Over the rear of a finned motor frame goes a cowl that keeps fingers off the fan, lets its air in from behind and turns it forward between the fins. It sits on frame rails and fins turned to 326.8 mm; measured backward from the shoulder of that seat, four M5 tapped holes lie at 12 mm, at 45 degrees to the vertical, the end shield stops at 85 mm, and the 270 mm fan occupies 93 to 139 mm, turning at 965 rpm. The base plate runs on 170 mm below the motor's axis and must not be touched, the unit's length limit lies 162 mm behind the shoulder, and the halls are dusty and hosed down; 3,000 a year are required.

The cowl is a guard and an air guide in one, so a closed cup with a grille in its end suits it. It is deep drawn from 1.2 mm DC01 and painted against the hose water. The blank is about 545 mm across, 1.66 times the cup's diameter, which one draw can manage. The 36 mm inside corner radius lets the sheet flow over the punch.

The inside diameter of 327 mm slides over the 326.8 mm seat. Outside, the cup measures 329.4 mm, which leaves 170 - 164.7 = 5.3 mm above the base plate. Its 160 mm length keeps the end wall about 22 mm from the blades. As the rim stands 2 mm behind the shoulder, the cup ends at 2 + 160 = 162 mm, right at the length limit with nothing to spare, and any cup or frame that comes out a little long breaks it. COWL_L must therefore come down to 157 mm: the cup then ends at 159 mm, 3 mm inside the limit, and its end wall still stands 159 - 1.2 - 139 = 18.8 mm from the blades.

The grille has 79 slots of 34 x 8 mm within a circle of about 250 mm. They open about 204 cm2, yet a 12 mm test finger cannot enter. Bars of 5 mm remain between the rows.

The four screw holes are 7 mm for M5, so that they still meet the frame's threads when cup and frame vary a little.

CAD program (CadQuery, mm):

```python
"""Cowl. The rim lies at z = 0, 2 mm behind the shoulder of the frame's seat, and z runs backward."""

import math
import cadquery as cq

COWL_Y, COWL_D, COWL_L, COWL_T, COWL_R, COWL_SCREW_Y, COWL_HOLE = 747, 327, 160, 1.2, 36, 757, 7
GRILLE_D, GRILLE_SLOT, GRILLE_PITCH = 250, (34, 8), (40, 13)
COWL_BREAK, ROLL_OVER = 0.3, 0.25  # chamfers of the rim; the slots are pierced from outside, so that their edges roll in
QUARTERS = [0, 90, 180, 270]


GRILLE = [(i * GRILLE_PITCH[0], j * GRILLE_PITCH[1]) for i in range(-3, 4) for j in range(-9, 10)
          if math.hypot(abs(i) * GRILLE_PITCH[0] + GRILLE_SLOT[0] / 2, j * GRILLE_PITCH[1]) < GRILLE_D / 2]


def cowl_form(grown=0):
    """The cowl's inside, or its outside if grown by the sheet; the rim lies at z = 0."""
    r, top = COWL_D / 2 + grown, COWL_L - COWL_T + grown
    return cq.Workplane("XY").circle(r).extrude(top).faces(">Z").edges().fillet(COWL_R + grown)


slots = (
    cq.Workplane("XY", origin=(0, 0, COWL_L))
    .pushPoints(GRILLE)
    .slot2D(*GRILLE_SLOT)
    .extrude(-COWL_T)
)

cowl = cowl_form(COWL_T).cut(cowl_form()).cut(slots)
# the slots' edges are all far shorter than the rim of the flat top
cowl = cowl.faces(">Z").edges().filter(lambda e: e.Length() < GRILLE_D).chamfer(ROLL_OVER)
cowl = cowl.faces("<Z").edges().chamfer(COWL_BREAK)

screw_hole = (
    cq.Workplane("YZ", origin=(COWL_D / 2 - 2, 0, COWL_SCREW_Y - COWL_Y))
    .circle(COWL_HOLE / 2)
    .extrude(5)
)
for angle in QUARTERS:
    cowl = cowl.cut(screw_hole.rotate((0, 0, 0), (0, 0, 1), angle + 45))

result = cowl
```
